The plastic top tank of a truck radiator is screwed to steel side frames, but has to slide up by 2 mm and down by 1 as the core heats and cools. This part lets an M6 screw be fully tight while the frame stays free. From the steel nut's face outward, the stack is a plastic wall of 4 with a hole of 8.92, a gap of 0.5, and the frame's flange of 2 with a vertical slot 9.4 wide. The screw has a button head of 10.5 and is tightened to 8 N·m. Salt spray reaches the joint. Each radiator has eight, so 160,000 are needed a year.

The screw's pull, about 8 / (0.2 × 0.006) = 6.7 kN, must pass from head to nut without touching plastic or flange. A steel sleeve does that. With 9 outside and a 6.4 bore it has 31 mm² and sees about 210 MPa.

It must stand proud of the flange, so its length is 4 + 0.5 + 2, plus 0.2 of play and 1 for a head: 7.7. The head is 11.5 across and overlaps the slot by about 1 a side. It keeps the flange from coming off, yet never clamps it. In the slot the body has 0.2 of play a side.

The body is 0.08 larger than the hole in the plastic, so it stays put once pressed in, and a chamfer of 0.3 leads it. I cold form it from C10C wire, which is quick and wastes little at this number, and plate it with zinc against the salt.

The part in CadQuery (millimetres):

```python
"""Slide bush. Headed sleeve between an upper nut and its screw; the flange slides on it."""

import cadquery as cq

CHEEK = 4
FRAME_T = 2
LUG_PLAY = 0.5  # a side, between the tank's lugs and the flanges
SLEEVE_D = 9
SLEEVE_BORE = 6.4
BUSH_HEAD, BUSH_HEAD_T, BUSH_PLAY = 11.5, 1, 0.2  # the body passes through the flange's slot, and the head stands clear of the flange
SLEEVE_L = CHEEK + LUG_PLAY
BUSH_L = SLEEVE_L + FRAME_T + BUSH_PLAY + BUSH_HEAD_T

bush = (
    cq.Workplane("XY")
    .circle(SLEEVE_D / 2)
    .extrude(BUSH_L)
    .faces("<Z")
    .edges()
    .chamfer(0.3)
    .faces(">Z")
    .workplane()
    .circle(BUSH_HEAD / 2)
    .extrude(-BUSH_HEAD_T)
    .faces(">Z")
    .workplane()
    .hole(SLEEVE_BORE)
)

result = bush
```
